Behind each upright of a stair-climbing wheelchair hangs a carrying grip that swings up 90 degrees, until it stands out square to the upright and a helper can lift with 460 N. This part is the grip's core: it turns on an M8 bolt between two plates 32.2 mm apart, on pressed-in bushes with 10 mm spigots 9 mm long, and its outer end takes a rubber grip 140 mm long with a 22 mm bore 135 mm deep, whose middle lies 163 mm from the bolt. A fixed bar 11 to 27 mm ahead of the bolt and 11 mm below it has to stop the arm both when it hangs and when it is lifted; the yearly need is 2,000.

Lifting with 460 N at 163 mm bends the arm with 75 N m at the pivot. A short tail ahead of the bolt takes that moment on the stop bar. The tail is 27 mm long, as far as the bar reaches, so it presses with 460 × 163 / 27 = 2.8 kN.

That force lands on a narrow line, where a tube's wall could dent, so the arm is solid: a 22 mm bar of aluminium 6061-T6, sawn to 255 mm. The same diameter fits the grip's bore and lets the hanging arm rest against the stop's edge with 0.1 mm to spare.

The only machining is a cross hole, drilled and reamed to 10 mm for the bushes. It runs along the neutral axis, so the bending stress there stays at about 85 MPa. The bar isn't welded and keeps its full strength.

The part in CadQuery (millimetres):

```python
"""Grip arm. Solid, as its short tail bears on the stop with six times the bearer's pull.

z runs along the arm from the tail's end; the bolt's axis lies at GRIP_TAIL.
"""

import cadquery as cq

GRIP_TAIL = 27
GRIP_ARM_L = 255
GRIP_SPIGOT = (10, 9)
ARM_D = 22

spigot_hole = (
    cq.Workplane("YZ", origin=(0, 0, GRIP_TAIL))
    .circle(GRIP_SPIGOT[0] / 2)
    .extrude(ARM_D, both=True)
)

arm = cq.Workplane("XY").circle(ARM_D / 2).extrude(GRIP_ARM_L).cut(spigot_hole)

result = arm
```
